- This part is the foot of a vacuum pump. It joins the pump's three posts and stands on the workshop floor.
- Datum: floor level, on the pump's vertical axis.
- Posts: three, each in a socket 46 mm in outside diameter, on a 540 mm circle at 90, 210 and 330 degrees. The sockets need a flat seat.
- Load: pump and valve together weigh about 200 kg. Someone may also push sideways with 200 N; each post takes a third of that, at up to 380 mm above the floor.
- It must be possible to anchor the foot with three M12 bolts, with room for a spanner.
- Floor space is 800 x 800 mm. The hoist limits the whole pump, so this part may weigh 10 kg at most.
- Indoors, with occasional water and oil drips.
- 120 a year.

The three sockets need one flat plate under them, and the mass limit decides its shape. A full disc of 610 mm diameter and 8 mm thickness would weigh 18 kg. With a 448 mm hole in the middle it weighs 8.5 kg and still reaches 12 mm beyond the sockets outside and 23 mm inside.

I check 8 mm against the sideways push. Each post brings 67 N x 380 mm = 25,500 N mm. If one side of the ring took all of it, through an anchor hole, the section would be 67 x 8 mm, and 25,500 / 715 = 36 MPa. S235 carries that easily.

The three 14 mm anchor holes lie on the posts' circle, midway between the sockets. Each is 270 mm from the nearest post, so a spanner turns freely.

The part is flat, so it is laser-cut from plate, holes included, and needs no tooling. It is painted against drips after the sockets are welded on.

The part in OpenSCAD (millimetres):

```openscad
// Base ring.

$fn = 360;

BASE_D = 610;
BASE_BORE = 448;
BASE_T = 8;
ANCHOR_D = 14;
POST_R = 270;
POST_ANGLES = [90, 210, 330];
eps = 0.01;

module annulus(d, bore, h) {
    difference() {
        cylinder(d = d, h = h);
        translate([0, 0, -eps])
            cylinder(d = bore, h = h + 2 * eps);
    }
}

difference() {
    annulus(BASE_D, BASE_BORE, BASE_T);
    for (a = POST_ANGLES)
        rotate([0, 0, a + 60])
            translate([POST_R, 0, -eps])
                cylinder(d = ANCHOR_D, h = BASE_T + 2 * eps);
}
```
